Please design the hub that joins a drive wheel's tyre to its shaft on an indoor robot. We need 40 a year.

Measure from the tyre's middle plane, outward positive.
- **Tyre:** stretch-on polyurethane, 150 mm outside, 30 mm wide, made for a 130 mm rim and bonded to it as well.
- **Shaft:** 15 mm, with a 20 mm shoulder at −12 mm. It ends at +9.5 mm with an M6 thread, which takes a screw and a 20 mm washer.
- **Key:** 5 × 5 × 16 mm with round ends, centred at −1 mm, standing 2 mm out of the shaft.

The wheel carries up to 400 N and passes 9 N m at peak. Springs stand inboard from −17 mm, and a cover lies outboard at +38 mm. The floor may be damp with disinfectant. The tyre must run true, and a technician must be able to pull the wheel off sideways.

The tyre has to run true to the shaft, so I turn the rim and the bore in one chucking from 6061-T6. At 40 a year a casting pattern would not pay.

Left bare, the hub would not suit the damp floor: chlorine disinfectant pits this alloy, and corrosion in the bore can seize the wheel on its steel shaft. So I have it anodised, about 15 µm thick, and sealed, with bore and keyway plugged so that the fit stays. The bore must be greased whenever the wheel goes on. Glue holds poorly on a sealed film, so the rim's outside is roughened and degreased before the tyre is bonded on.

The rim is 130 mm across, 30 mm wide and 5 mm thick, with 1 mm chamfers that help the tyre over the edge. It has no flanges, so the tyre's stretch and its bond must hold it. Both faces are dished, 12 mm deep, leaving a 6 mm web.

The 32 mm boss runs from −12 mm, against the shoulder, to +10 mm. It stands 0.5 mm past the shaft's end, so the washer clamps the hub and does not bottom on the shaft.

The keyway is broached right through, 5 mm wide and 2.3 mm deep. At 9 N m the key pushes with 9 / 0.0075 = 1,200 N. Over 2 × 11 mm of straight flank that is 55 N/mm², well within this alloy. Outside the keyway's corners 5.9 mm of boss remains.

The model, in CadQuery:

```python
"""Wheel hub, 6061-T6. Anodised 0.015 thick and sealed, with bore and keyway plugged."""

import cadquery as cq

TRACK = 300
TYRE_W = 30
RIM_D = 130
RIM_T = 5
WEB_T = 6
BOSS_D = 32
BOSS_X = (138, 160)
SHAFT_D = 15
WHEEL_KEY = (5, 16, 3, 149)
HUB_KEYWAY = 2.3


def hub_dish(way):
    """One dished face of the wheel hub as (radius, z), from the rim's edge to the boss; way is 1 outward and -1 inward."""
    boss_z = BOSS_X[way > 0] - TRACK / 2
    inner, boss = RIM_D / 2 - RIM_T, BOSS_D / 2
    return [(inner, way * TYRE_W / 2), (inner, way * WEB_T / 2), (boss, way * WEB_T / 2), (boss, boss_z)]


rim, half, bore = RIM_D / 2, TYRE_W / 2, SHAFT_D / 2
low, high = (x - TRACK / 2 for x in BOSS_X)
keyway = cq.Workplane("XY").box(bore + HUB_KEYWAY, WHEEL_KEY[0], TYRE_W, centered=(False, True, True))
hub = (
    cq.Workplane("XZ")
    .polyline([(rim - 1, -half), (rim, 1 - half), (rim, half - 1), (rim - 1, half), *hub_dish(1), (bore, high), (bore, low + 0.5), (bore + 0.5, low), *hub_dish(-1)[::-1]])
    .close()
    .revolve(360, (0, 0, 0), (0, 1, 0))
    .cut(keyway)
)

result = hub
```
